The fixed friction face of a small holding brake is needed, 5,000 a year. When the brake closes, springs press a friction disc against it with 171 N, and it takes up to 1.2 N m of torque.

Datum is the shaft axis, angles from +x. The disc rubs between 32 and 37.2 mm across. Its boss, 23.2 mm across at the root, reaches 2.2 mm beyond the rubbing face and turns with the shaft, so it passes through this part. Three posts, 5 mm across, hold the plate at radius 21.5, at 25°, 145° and 265°, each with an M3 screw.

The surrounding room is 51.5 mm across. At 180° a bundle of wires, 5 mm thick, runs past at radius 24 and must not be touched. Nor must the cable tie round it, whose head reaches in to radius 19.5 at about 193°. Keep the thickness under 2.5 mm. The rubbing face has to be flat, since it locates the disc.

A flat steel face with three fixings is a stamping: DC01, pierced and blanked. Both faces are then ground, from 2.28 to 2.1 mm, because a blanked sheet isn't flat enough to rub on. Phosphate protects it.

The ring is 37.6 mm across, just beyond the disc's 37.2 mm, so the disc can't wear a step at its edge. The 24.5 mm bore clears the turning boss by 0.65 mm all round.

Only the three fixings need to reach further out. They are ears 8 mm wide that cover the 5 mm posts and end at radius 25.5, inside the room. Between the ears the plate stays small, so at 180° the wires pass well outside it, and the head of their cable tie clears its edge by 0.7 mm. Where the ears join the ring, 2 mm fillets ease the corners that carry the torque. The screw holes are 3.4 mm.

The part in CadQuery (millimetres):

```python
"""Brake plate."""

from math import cos, hypot, radians, sin
import cadquery as cq

M3_CLEAR = 3.4
BRAKE_SCREW_R = 21.5
SPACER_ANGLES = (25, 145, 265)
BRAKE_PLATE_D = 37.6
BRAKE_PLATE_BORE = 24.5
BRAKE_PLATE_T = 2.1
BRAKE_EAR_W = 8


def polar(radius, angle):
    return radius * cos(radians(angle)), radius * sin(radians(angle))


def is_ear_corner(edge):
    c = edge.Center()
    return abs(hypot(c.x, c.y) - BRAKE_PLATE_D / 2) < 0.01 and abs(c.y) > 0.01


ears = (
    cq.Workplane("XY")
    .polarArray(BRAKE_SCREW_R - 3, SPACER_ANGLES[0], 360, len(SPACER_ANGLES))
    .slot2D(6 + BRAKE_EAR_W, BRAKE_EAR_W)
    .extrude(BRAKE_PLATE_T)
)

plate = (
    cq.Workplane("XY")
    .circle(BRAKE_PLATE_D / 2)
    .extrude(BRAKE_PLATE_T)
    .union(ears)
    .edges("|Z")
    .filter(is_ear_corner)
    .fillet(2)
    .faces(">Z")
    .workplane(origin=(0, 0, 0))
    .hole(BRAKE_PLATE_BORE)
    .pushPoints([polar(BRAKE_SCREW_R, a) for a in SPACER_ANGLES])
    .hole(M3_CLEAR)
)

result = plate
```
